Surplus water leaves the stirred sump of a wet blasting cabinet by an overflow, at an estimated 3.7 l/min, and a baffle must give it a still corner to draw from, so that the abrasive stays behind; we build 200 cabinets a year. From the middle of the sump's vertical back wall, at floor level, the overflow's 25 mm bore lies 207 mm to the left and 212 mm up, the left side wall starts 140 mm out and leans outward at 65.3° from the horizontal, the front wall starts 103 mm forward and leans outward at 40.8°, and a throat to the pump, 280 mm wide and 160 mm high, is centred and must stay free. Above, the underside of a removable chute meets the back wall 444 mm up and falls forward at 40.8°.

Abrasive settles only where water rises slowly, so the baffle fences off a large corner. It is an L of two upright walls, one 150 mm left of the middle, which leaves 10 mm beside the throat, and one 198 mm in front of the back wall.

At the overflow's lip, 200 mm up, the corner measures about 78 × 194 mm inside. There the water rises at 61,700 mm³/s / 15,100 mm² = 4 mm/s.

The front wall ends on the front slope, the other 70 mm above the floor. Between its lower edge and the leaning side wall an 18 mm gap stays open: water enters there, and settled abrasive slides back down the side wall and out. The top stands 60 mm above the lip, against splashes, and 13 mm under the chute.

Glass mat and epoxy, 4 mm thick, is laid by hand over a rounded corner, trimmed to the hopper's slope and bonded in.

CAD program (build123d, mm):

```python
"""Stilling baffle. Water enters under its side and rises slowly to the overflow; the abrasive slides back down the hopper's wall.

The origin is on the ground, at the middle of the cabinet's front; x runs to the right, y to the back and z up.
The middle of the sump's back wall, at the sump's floor, lies at (0, 848, 180)."""

import math
from build123d import *

WIDTH = 900
DEPTH = 860
WALL = 6  # laminate of body and hopper
THIN_WALL = 4  # laminate of the baffle
SIDE_X = WIDTH / 2
HOPPER_Z = 805
SUMP_Z = 180
LEDGE = 16
SUMP_FRONT, WELL_R = 745, 140
HOPPER_REAR = DEPTH - 2 * WALL
STILL_X, STILL_Y, STILL_LOW, STILL_HIGH = -150, 650, 250, 440  # the still corner from which the overflow draws
CUT = Mode.SUBTRACT


def hopper_section(z):
    """Half width and front edge of the hopper's inside at a height."""
    share = (z - SUMP_Z) / (HOPPER_Z - SUMP_Z)
    return WELL_R + share * (SIDE_X - WALL - LEDGE - WELL_R), SUMP_FRONT + share * (WALL + LEDGE - SUMP_FRONT)


def hopper_form(grow):
    """The room in the hopper (grow 0) or its outside (grow WALL)."""
    (low_half, low_front), (high_half, high_front) = hopper_section(SUMP_Z), hopper_section(HOPPER_Z)
    wider = grow * math.hypot(1, (high_half - low_half) / (HOPPER_Z - SUMP_Z))
    longer = grow * math.hypot(1, (high_front - low_front) / (HOPPER_Z - SUMP_Z))
    rear = HOPPER_REAR + grow
    with BuildPart() as form:
        for z in (SUMP_Z - grow, HOPPER_Z):
            half, front = hopper_section(z)
            with BuildSketch(Plane((0, rear, z))):
                Rectangle(2 * (half + wider), rear - front + longer, align=(Align.CENTER, Align.MAX))
        loft(ruled=True)
    return form.part


corner = (Align.MAX, Align.MIN)
with BuildPart() as baffle:
    for inset, mode in ((0, Mode.ADD), (THIN_WALL, CUT)):
        with BuildSketch(Plane((STILL_X - inset, STILL_Y + inset, STILL_LOW))) as outline:
            Rectangle(SIDE_X, DEPTH, align=corner)
            fillet(outline.vertices(), 3 * THIN_WALL - inset)
        extrude(amount=STILL_HIGH - STILL_LOW, mode=mode)
    add(hopper_form(0), mode=Mode.INTERSECT)

result = baffle.part
```
